If a forklift's carriage catches on a rack while the mast lowers, its chains go slack and it could run out of the top of its rails. This piece stops it. Datum: lower front edge of the mast's crosshead, x forward, z up, mm.

- Crosshead: 40 thick, reaching back 84 from the datum.
- A bar across the carriage, x 37.5 to 62.5, is the striker. Its top reaches z -46.5 at normal full lift and must never be touched there.
- The rails end at z 53. The upper rollers' centres stand at z 3.5 at full lift and must stay 30 inside the rails.
- A measuring wire runs at x -57.
- Force 5 kN upward, shock included.
- 120 a year.

The stop's face must lie above z -46.5, and less than 20 mm above it to keep the rollers 30 mm inside. I put it at z -36.5. Normal lifting clears it by 10 mm, and the rollers stop 39 mm inside the rails.

The striker is in front of the crosshead, so the stop is a hook. A heel reaches 20 mm back under the crosshead, and a back edge stands 27 mm up its front face. An upward blow presses the heel against the underside, so the welds only have to keep the hook from turning. The heel ends 37 mm short of the wire.

The nose reaches x 67.5, 5 mm past the bar. It is 20 mm deep at the tip and 63 mm near the root. There, 5 kN at 42 mm bends a 25 mm plate with 5,000 x 42 x 6 / (25 x 63²) = 13 MPa, so damage is unlikely even in a harder blow. One flat profile in S355, cut from plate and welded on, does it all.

CAD program (FreeCAD, mm):

```python
"""Carriage stop, drawn lying on its side: x forward, y up, thickness along z. The brief's datum lies at (INNER_X, HEAD_Z)."""

import FreeCAD as App
import Part
from FreeCAD import Vector

STROKE = 1458.5
INNER_X = 142
HEAD_Z = 1965
STOP_BAR, STOP_BAR_AT, CARRIAGE_STOP_T = (25, 40), (192, 440), 25
OVERRUN = 10  # of the carriage past full lift, to its stop


def plate(t, corners):
    """A flat piece on z = 0."""
    points = [Vector(x, y, 0) for x, y in corners]
    wire = Part.makePolygon(points + points[:1])
    return Part.Face(wire).extrude(Vector(0, 0, t))


face, tip = STOP_BAR_AT[1] + STOP_BAR[1] / 2 + STROKE + OVERRUN, STOP_BAR_AT[0] + STOP_BAR[0] / 2 + 5
outline = [(INNER_X, HEAD_Z + 27), (INNER_X, HEAD_Z), (INNER_X - 20, HEAD_Z), (INNER_X - 20, HEAD_Z - 15), (INNER_X + 8, face), (tip, face), (tip, face + 20), (INNER_X + 14, HEAD_Z + 27)]

result = plate(CARRIAGE_STOP_T, outline)
Part.show(result)
```
